The outer arm of a manipulator swings about a vertical axis and holds a tool below its far end.

- Datum: the swing axis, at the height of the arm's own centre line.
- At the axis, a vertical boss of 70 mm diameter passes through the arm and is welded above and below.
- Behind the boss, an 8 mm plate is welded over the arm's near end and closes it.
- The far end points straight down, 1,470 mm out and 640 mm below the datum. A ring flange is welded there, with six M8 hexagon heads on a 116 mm circle on its upper side.
- Near one end of the swing the arm passes over a fixed cover, 170 to 200 mm from the axis. Its top lies 46 mm below the arm's centre line.
- Load: 48 kg hung on the flange, and a 300 N jet in any direction up to 45 degrees from level, 853 mm below the far end.
- Two 4 mm air tubes run inside, from boss to flange.
- Spray.
- 20 a year.

One bent tube gives the turn downward, the passage for the air tubes and a closed skin in a single piece. A mitred corner would put a weld in the bend.

The boss sets the smallest diameter. In a 76.1 mm tube its hole would leave 2.9 mm at each side, less than the 4 mm wall. The fixed cover and the bolt heads set the largest. A tube of 88.9 x 4 fits between: 9 mm remain beside the hole, and the cover is passed by 1.5 mm.

Tool, own weight and jet bend it just outside the boss with about 1.5 kN m. Over 21.7 cm³ that is 69 MPa, so S235 is enough.

The bend has a radius of 400 mm, 4.5 times the diameter, which a bender can form without wrinkles and the air tubes follow easily. The tube runs 44 mm past the axis, so the boss's hole is closed all round. That hole is bored 0.3 mm over the boss.

The model, in OpenSCAD:

```openscad
/* Gooseneck. */

$fn = 96;
BEND_FN = 288;
eps = 0.01;

WELD_PLAY = 0.3;
GOOSE_D = 88.9;
GOOSE_WALL = 4;
GOOSE_REACH = 1470;
GOOSE_R = 400;
GOOSE_DROP = 640;
GOOSE_OVER = 44;
GOOSE_BOSS_D = 70;

module annulus(outer, inner) {
    difference() {
        circle(d = outer, $fn = 96);
        circle(d = inner, $fn = 96);
    }
}

module tube_section() {
    annulus(GOOSE_D, GOOSE_D - 2 * GOOSE_WALL);
}

module neck() {
    // Level run
    translate([-GOOSE_OVER, 0, 0])
        rotate([0, 90, 0])
            linear_extrude(GOOSE_OVER + GOOSE_REACH - GOOSE_R)
                tube_section();

    // Bend
    translate([GOOSE_REACH - GOOSE_R, 0, -GOOSE_R])
        rotate([90, 0, 0])
            rotate_extrude(angle = 90, $fn = BEND_FN)
                translate([GOOSE_R, 0])
                    tube_section();

    // Drop
    translate([GOOSE_REACH, 0, -GOOSE_DROP])
        linear_extrude(GOOSE_DROP - GOOSE_R)
            tube_section();
}

difference() {
    neck();

    // Boss hole, through both walls
    cylinder(d = GOOSE_BOSS_D + WELD_PLAY, h = GOOSE_D + 2 * eps, center = true);
}
```
